Each seat of a toy carousel is a pan slung from a fixed axle under an arm by two suspension pieces, one toward each end. This task is that suspension piece.
- Datum: the axle's centre; z up.
- The axle is a cross section, 4.9 mm over its tips. The seat rocks on it freely.
- The arm's underside is at z = 4.7. Straight above the piece the arm has a round 5.1 mm hole through its 9 mm height, with a 6.2 mm counterbore, 1.1 mm deep, at each face.
- The seat may sway at most 10° each way across the arm, with no further stop piece.
- The pan has a slot, 3.15 mm along the axle by 3.95 mm across it, from a shoulder seat at z = −20.5 to a ledge at −27.6. Below the ledge the 3.95 mm widens to 5.4 mm, down to −29.3.
- A clip on the axle starts 4.6 mm along it from the piece's middle.
- A child assembles it by hand. The load is half of a 5 g figure and its pan.
- 500,000 a year.

The arm's hole is already there, so it serves as the stop. Above the eye the hanger continues as a stem, tapered to 2.2 mm, that ends at z = 13.6, just inside the hole's top. With about 1.45 mm of side room at 12.5 mm height it touches after roughly 6.5°.

The eye is 7.6 mm across and 3.4 mm wide, with a 5.1 mm hole, so the axle has 0.2 mm of play. Below it hangs a flat bar of 3 by 4.6 mm with a pierced pattern.

Its end narrows to a 3.8 mm tenon, which leaves a shoulder to sit on the pan. A 1.4 mm slot splits the tenon into two 1.2 mm legs with barbs. Each leg closes 0.33 mm over 7 mm: 1.5 × 1.2 × 0.33 / 7² = 1.2% strain, which ABS bears.

All of it can lie flat in an injection mould without slides, which matters at half a million a year.

The model, in OpenSCAD:

```openscad
// Hanger. The eye's axis is x; the bar hangs down and the stem stands up.

$fn = 96;

HOLE = 5.1;
PIN_SLOT = 1.4;
EYE = 7.6;
EYE_WIDTH = 3.4;
BAR_THICK = 3;
BAR_WIDTH = 4.6;
BAR_LENGTH = 29.1;
TENON = 3.8;
SHOULDER_DROP = 20.5;
CATCH_DROP = 27.6;
// the hanger's tip, which stands in the arm's hole and limits the swing
STEM = 2.2;
STEM_ROOT = 3.2;
STEM_LENGTH = 13.6;

// [width, drop] down the bar
side = [
    [BAR_WIDTH, 0],
    [BAR_WIDTH, SHOULDER_DROP],
    [TENON, SHOULDER_DROP],
    [TENON, CATCH_DROP],
    [BAR_WIDTH, CATCH_DROP + 0.3],
    [BAR_WIDTH, CATCH_DROP + 0.5],
    [TENON - 0.3, BAR_LENGTH]
];
neck = EYE / 2 - 0.6;
tip = STEM_LENGTH - STEM / 2;

// Extrudes a profile drawn in y and z, to both sides of x = 0
module across(width) {
    rotate([90, 0, 90])
        linear_extrude(width, center = true)
            children();
}

module bar_profile() {
    polygon(concat(
        [for (p = side) [-p[0] / 2, -p[1]]],
        [for (i = [len(side) - 1 : -1 : 0]) [side[i][0] / 2, -side[i][1]]]
    ));
}

// Tapered stem with a round tip
module stem() {
    rotate_extrude()
        polygon(concat(
            [[0, neck], [STEM_ROOT / 2, neck]],
            [for (i = [0 : 24]) let (a = i * 90 / 24)
                [STEM / 2 * cos(a), tip + STEM / 2 * sin(a)]]
        ));
}

module openings() {
    circle(d = HOLE);
    translate([0, -8.8]) {
        square([1.4, 7.4], center = true);
        for (y = [-3.7, 0, 3.7])
            translate([0, y])
                circle(1.2);
    }
    // pin slot, open at the bar's end
    hull()
        for (drop = [SHOULDER_DROP + 0.5 + PIN_SLOT / 2, BAR_LENGTH + PIN_SLOT])
            translate([0, -drop])
                circle(d = PIN_SLOT);
}

difference() {
    union() {
        across(BAR_THICK) bar_profile();
        across(EYE_WIDTH) circle(d = EYE);
        stem();
    }
    across(2 * EYE_WIDTH) openings();
}
```
